A balance checks itself by laying two built-in masses of about 100 g on its load receiver. Design the mass. Heights are from the top of the parked lifting fork, on the mass's own upright axis.
- Fork: 1.5 mm plate with a 4 mm hole. It carries the mass, then sinks 5 mm.
- Carrier: 2 mm plate with a 9 mm hole, top face at 6.5 mm. The mass must settle on it after sinking 2.5 mm, centred, and touch nothing else.
- Cover: its underside is at 39.5 mm, with a 9 mm hole. With the fork up, fork and cover together must cage the mass while the balance is carried.
- Ceiling at 47 mm; nearest side wall 16.5 mm from the axis.
- Its value must not drift, and magnets are near.
- 6,000 a year.

A stable mass near magnets wants a non-magnetic metal that doesn't corrode, so I use stainless 316, turned and polished. The whole piece has a volume of 12.6 cm³, which at 8.0 g/cm³ is about 100 g. Most of it is a body 24 mm across and 26 mm high, well clear of the wall.

Below the body, a 6 mm spigot passes through the carrier with 1.5 mm of room all round. It ends in a 45 degree cone that centres itself in the fork's hole. A second cone above the body sits under the cover's hole with 0.2 mm of play, so the parked mass can't jump out.

When the fork sinks, the body's flat shoulder lands on the carrier. A short taper beneath it centres the mass to 0.2 mm in the 9 mm hole. The upper spigot is also 6 mm across and stands free in the cover's hole.

CAD program (build123d, mm):

```python
"""Calibration weight, upright. Its lower tip is at z = 0, 1.5 mm below the top of the parked fork.

CARRIER_Z, FORK_TOP and COVER_TOP are heights in the whole balance, where the top of the parked fork is at 44.
"""

from build123d import *

COVER_T = 1.5
COVER_TOP = 85
WEIGHT_D = 24
WEIGHT_H = 26
WEIGHT_LIFT = 2.5
SPIGOT_D = 6
SEAT_D = 9
NEST_D = 4
CARRIER_Z = 48.5
CARRIER_T = 2
SHEET = 1.5
FORK_TOP = 44
WEIGHT_Z = FORK_TOP - SHEET


def outline(corners):
    """A face from corners (u, v) or (u, v, radius)."""
    clockwise = sum(a[0] * b[1] - a[1] * b[0] for a, b in zip(corners, corners[1:] + corners[:1])) < 0
    face = Face(Wire.make_polygon([c[:2] for c in corners[::-1 if clockwise else 1]]))
    for u, v, r in (c for c in corners if len(c) == 3):
        face = face.fillet_2d(r, [face.vertices().sort_by_distance((u, v, 0))[0]])
    return face


BODY_Z, CAGE_Z = CARRIER_Z + CARRIER_T + WEIGHT_LIFT - WEIGHT_Z, COVER_TOP - COVER_T - 0.2 - WEIGHT_Z
WEIGHT = [(0, 0), (NEST_D / 2 - SHEET, 0), (SPIGOT_D / 2, SHEET + (SPIGOT_D - NEST_D) / 2), (SPIGOT_D / 2, BODY_Z - 1.3), (SEAT_D / 2 - 0.2, BODY_Z),
          (WEIGHT_D / 2 - 0.5, BODY_Z), (WEIGHT_D / 2, BODY_Z + 0.5), (WEIGHT_D / 2, BODY_Z + WEIGHT_H - 0.5), (WEIGHT_D / 2 - 0.5, BODY_Z + WEIGHT_H), (SEAT_D / 2 + 1, BODY_Z + WEIGHT_H),
          (SEAT_D / 2 + 1, CAGE_Z - 1), (SPIGOT_D / 2, CAGE_Z + (SEAT_D - SPIGOT_D) / 2), (SPIGOT_D / 2, 46), (SPIGOT_D / 2 - 0.5, 46.5), (0, 46.5)]
profile = WEIGHT

with BuildPart() as piece:
    with BuildSketch(Plane.XZ):
        add(outline(profile))
    revolve(axis=Axis.Z)

result = piece.part
```
